- Carries the motor and the lead screw side by side in a pipette's handle.
- Datum: screw axis at the motor's front face; x points away from the motor's body, y from motor to screw.
- Bearings, 7 mm outside and 3 mm wide: x −6 to −3 and −1 to 2. The screw pushes the first toward +x with 37 N.
- Motor: axis at y −10, body 10 mm wide (y) by 12 mm, 4 mm pilot, M1.6 screws at z ±4.5 with heads 1.3 mm high. Rated 24 N mm.
- Gears, 17 and 23 teeth of module 0.5, start at x 4.
- Handle: slots from x −0.2 to 2.0 take the corners, beyond y −12 and 7 and beyond z ±6.4. They end at y −15.15 and 10.15, z ±8.7.
- Circuit board: crosses at z 6.8, from y −11.3 to 5.3.
- 15 to 40 °C, 5,000 a year.

The gears run well only if their axes stay 10 mm apart and parallel, so one part holds the motor and both bearings. PBT with 30 % glass is stiff and takes up little moisture, which keeps that distance.

A 2 mm plate fills the handle's slots and rests on their far side, where the screw's 37 N pushes it. Its thickness leaves 0.7 mm between the motor's screw heads and the pinion. A notch lets the board pass.

The bearings need 8 mm of length, so a sleeve stands 6 mm out beside the motor. Its 4.8 mm radius clears the motor by 0.2 mm. Inside, a land of 5.8 mm bore lies between two seats of 7.03 mm. The first bearing's outer ring pushes on this land. The bearings slide into their seats, since they are pressed on the screw.

Seats and holes all lie along the screw, so the mould pulls straight from both sides.

The part in OpenSCAD (millimetres):

```openscad
// Motor mount.

$fn = 96;
eps = 0.01;

FACE_Z = 12.5;
MODULE = 0.5;
PINION_TEETH = 17;
GEAR_TEETH = 23;
MOTOR_Y = -MODULE * (PINION_TEETH + GEAR_TEETH) / 2;
MOTOR_HOLES = [-4.5, 4.5];
MOUNT_X = 157;
MOUNT_T = 2;
MOUNT_Z = 8.6;
BEARINGS_X = [151, 156];
BEARING_SEAT = 7.03;
BOARD_Z = 7.8;
BOARD_T = 1;
BOARD_UNDER = BOARD_Z - BOARD_T;

start = BEARINGS_X[0] - MOUNT_X;

// A round body along x.
module rod(start, end, d) {
    translate([start, 0, 0])
        rotate([0, 90, 0])
            cylinder(h = end - start, d = d);
}

module block(x0, x1, y0, y1, z0, z1) {
    translate([x0, y0, z0])
        cube([x1 - x0, y1 - y0, z1 - z0]);
}

module plate() {
    rotate([90, 0, 90])
        linear_extrude(MOUNT_T)
            offset(r = 0.6) offset(delta = -0.6)
                translate([-15.05, -MOUNT_Z])
                    square([15.05 + 10.05, 2 * MOUNT_Z]);
}

module bearing_boss() {
    translate([start, 0, 0])
        rotate([0, 90, 0])
            cylinder(h = -start, r1 = 4.7, r2 = 4.8);
    rod(-eps, MOUNT_T / 2, 2 * 4.7);  // root inside the plate
}

difference() {
    union() {
        difference() {
            plate();
            block(-eps, MOUNT_T + eps, -11.7, 5.7, BOARD_UNDER, FACE_Z);  // the board lies in this notch
        }
        bearing_boss();
    }
    rod(start - eps, MOUNT_T + eps, 5.8);

    // sliding seats for 683 bearings
    rod(start - eps, start + 3, BEARING_SEAT);
    rod(BEARINGS_X[1] - MOUNT_X - 0.1, MOUNT_T + eps, BEARING_SEAT);

    // the N30 motor's pilot and screws
    translate([0, MOTOR_Y, 0])
        rod(-eps, MOUNT_T + eps, 4.1);
    for (z = MOTOR_HOLES)
        translate([0, MOTOR_Y, z])
            rod(-eps, MOUNT_T + eps, 1.9);
}
```
